A small DC motor is pushed into a plastic collar and has to stay there, without rattle, yet come out for repair. Design the piece that retains it. It goes on by hand with one straight push, 80,000 times a year.

Datum is the motor's flat rear face, forward positive. The motor has flats 15.1 mm apart, and the edge of its rear face is rounded to a radius of 1.8 mm. A boss 10 mm across stands 2 mm out of the rear face, with the shaft end in it. On one flat lie two solder tags, 0.3 mm thick, 4.5 mm forward, with their wire eyes 8 mm either side of the centre line; the eyes must stay free.

The collar starts 14.65 mm forward and is 17.4 mm across its flats. On each flat is a ramped hook, 4.5 mm wide, 3.5 mm long and 2.3 mm high. Its catch face looks forward, 19.65 mm from the datum, under a lip that overhangs by 0.4 mm and leaves 1.3 mm free above the flat. Behind the motor there is 6 mm of room.

To hold without rattle, the piece must be a spring; to pass the lips, it must travel 0.4 mm too far and come back. A U of polypropylene does both, and this plastic bears repeated flexing. It is injection moulded, 0.9 mm thick.

The back is the spring. A 10.2 mm hole clears the boss and leaves a narrow strip on each side, with a pad 1.2 mm high in its middle. Hooked on, the pads bow the back by 0.4 mm, so it presses on the motor. It then still stands 0.8 mm off the rear face, and a push on its two shoulders carries the legs past the lips.

Each leg has a 5 x 5 mm window for the hook and a 2.5 mm bar that catches. Riding over a hook spreads a leg by about 2.2 mm: 1.5 x 0.9 x 2.2 / 23² is 0.6 % strain. Legs 10 mm wide leave the wire eyes free.

CAD program (build123d, mm):

```python
"""Motor strap. A U round the motor's rear cap: z along the motor, its back at z = 0, its legs toward +z. The back is a leaf spring
that stands 0.8 off the cap on its pads, so a straight push on its two shoulders carries the legs' ends past the hooks' lips."""

from math import radians, tan
from build123d import *

PIN_DRAFT = 0.6
PIN_LEAN = tan(radians(PIN_DRAFT))
PLAY = 0.2
CORNER_R = 1.5
CASE_REAR = -26
COLLAR_END, COLLAR_WALL = -36.5, 1
COLLAR_PLAY = 0.3
HOOK_X = -31.5
HOOK_W = 4.5
HOOK_L = 3.5
MOTOR_X = CASE_REAR - 0.15
MOTOR_D = 20.1
MOTOR_FLATS = 15.1
CAN_L = 19
CAP_L = 6
REAR_BOSS = (10, 2)
MOTOR_L = CAN_L + CAP_L
STRAP_T, STRAP_W, STRAP_BACK_W, STRAP_R, STRAP_BAR = 0.9, 10, 13, 3.2, 2.5
STRAP_PAD, STRAP_PRELOAD = (1.2, 2, 1.2), 0.4           # two pads bear on the cap, and bow the back this far
STRAP_Z = STRAP_PRELOAD - STRAP_PAD[2] - MOTOR_L
COLLAR_FLAT = (MOTOR_FLATS + COLLAR_PLAY) / 2 + COLLAR_WALL
ON_BASE = (Align.CENTER, Align.CENTER, Align.MIN)
FROM_TOP = (Align.CENTER, Align.CENTER, Align.MAX)


def strap_inside(z):
    """Half the gap between the strap's legs, which open a little toward their ends and touch the collar's mouth."""
    return COLLAR_FLAT + (z + MOTOR_X + STRAP_Z - COLLAR_END) * PIN_LEAN


leg = HOOK_X + STRAP_BAR - MOTOR_X - STRAP_Z
root, mouth = strap_inside(0), strap_inside(leg)
with BuildPart() as strap:
    with BuildSketch(Plane.YZ) as section:
        Polygon((-root - STRAP_T, -STRAP_T), (root + STRAP_T, -STRAP_T), (mouth + STRAP_T, leg), (mouth, leg),
                (root, 0), (-root, 0), (-mouth, leg), (-mouth - STRAP_T, leg), align=None)
        fillet(section.vertices().group_by(Axis.Y)[1], STRAP_R)
        fillet(section.vertices().group_by(Axis.Y)[0], STRAP_R + STRAP_T)
    extrude(amount=STRAP_BACK_W / 2, both=True)
    # the legs are narrower than the back, and each has a window for its hook
    with BuildSketch(Plane.XZ) as face:
        Polygon((-STRAP_BACK_W / 2, -STRAP_T), (STRAP_BACK_W / 2, -STRAP_T), (STRAP_BACK_W / 2, 0), (STRAP_W / 2, STRAP_R), (STRAP_W / 2, leg),
                (-STRAP_W / 2, leg), (-STRAP_W / 2, STRAP_R), (-STRAP_BACK_W / 2, 0), align=None)
        fillet(face.vertices().group_by(Axis.Y)[-1], CORNER_R)
        with Locations((0, leg - STRAP_BAR)):
            Rectangle(HOOK_W + 0.5, HOOK_L + 1.5, align=(Align.CENTER, Align.MAX), mode=Mode.SUBTRACT)
    extrude(amount=MOTOR_D, both=True, mode=Mode.INTERSECT)
    Cylinder((REAR_BOSS[0] + PLAY) / 2, STRAP_T, align=FROM_TOP, mode=Mode.SUBTRACT)
    with GridLocations((STRAP_BACK_W + REAR_BOSS[0] + PLAY) / 2, 0, 2, 1):
        Box(*STRAP_PAD, align=ON_BASE)

result = strap.part
```
